- Runs along each side of a flooded underwater vehicle and ties its cross frames together. Thruster arm and fittings bolt to its outer face.
- Datum: tail edge for y, hull axis for z.
- Frames, each 15 mm thick, at y 560, 852, 1,432 and 1,750. Each has a recess 90.6 mm high about z 0 and two M8 threads at z ±25.
- Thruster arm at y 650, z 0: flange with four M8 on a 70 mm circle. Its cable needs a 34 mm passage.
- Switch with an M25 × 1.5 stud at y 790; zinc discs with M6 screws at y 1,100 and 1,560.
- Lifting boss at y 1,700, z 26, held by an M16 screw from inside.
- Loads: 150 N of thrust and a 13 kg pod, doubled in a lift, 195 mm outboard; 2 kN upward on the boss, about 100 mm outboard.
- Sea water to 50 m.
- Two a year, one for each side.

The loads act well outboard, so they bend and twist the girder more than they pull it.

A flat bar shape, 10 × 90 mm and 1,213 mm long, fills the frames' recesses. The boss gives 2 kN × 102 mm = 204 N·m of twist toward the nose frame, or 204,000/(73 × 10²/3) = 84 MPa in shear beside the boss's hole. The pod's weight twists it less, with 50 N·m. Thrust gives 29 N·m at the arm; across the 34 mm cable hole that is 29,000/(56 × 10²/6) = 31 MPa. 6061-T6 carries these.

The outline is cut by laser from plate, which suits two pieces with no tooling. The holes are drilled in a jig. Threads for arm, switch and zincs go right through the 10 mm, so no nuts are needed behind. Since every hole is a through hole, the same plate serves port and starboard.

It is hard anodised, with the zincs' seats left bare so that they protect it.

The part in CadQuery (millimetres):

```python
"""Side girder."""

import cadquery as cq

PLATE = 15
AFT_Y, SADDLES_Y, NOSE_Y = 560, (852, 1432), 1750
GIRDER_T, GIRDER_HEIGHT, GIRDER_BOLT_Z = 10, 90, 25
ANODES_Y = (1100, 1560)
SWITCH_Y = 790
SWITCH_THREAD = (25, 1.5)
SIDE_EYE_Y = 1700
SIDE_EYE_Z = 26
ARM_Y = 650
ARM_TUBE = (40, 3)
ARM_BOLT_CIRCLE = 70
ARM_BORE = ARM_TUBE[0] - 2 * ARM_TUBE[1]
CLEARANCE = {8: 9, 16: 17}

STATIONS = (AFT_Y, *SADDLES_Y, NOSE_Y)

start, end = AFT_Y - PLATE / 2 - 4, NOSE_Y + PLATE / 2 + 4

girder = (
    cq.Workplane("YZ")
    .center((start + end) / 2, 0)
    .rect(end - start, GIRDER_HEIGHT)
    .extrude(GIRDER_T / 2, both=True)
    .edges("|X")
    .fillet(4)
)

# Tapped holes pass through the plate at their thread diameter
result = (
    girder.faces(">X")
    .workplane(origin=(0, 0, 0))
    .pushPoints([(y, up * GIRDER_BOLT_Z) for y in STATIONS for up in (-1, 1)])
    .hole(CLEARANCE[8])
    .pushPoints([(SWITCH_Y, 0)])
    .hole(SWITCH_THREAD[0])
    .pushPoints([(y, 0) for y in ANODES_Y])
    .hole(6)
    .pushPoints([(SIDE_EYE_Y, SIDE_EYE_Z)])
    .hole(CLEARANCE[16])
    .center(ARM_Y, 0)
    .hole(ARM_BORE)
    .polarArray(ARM_BOLT_CIRCLE / 2, 45, 360, 4)
    .hole(8)
)
```
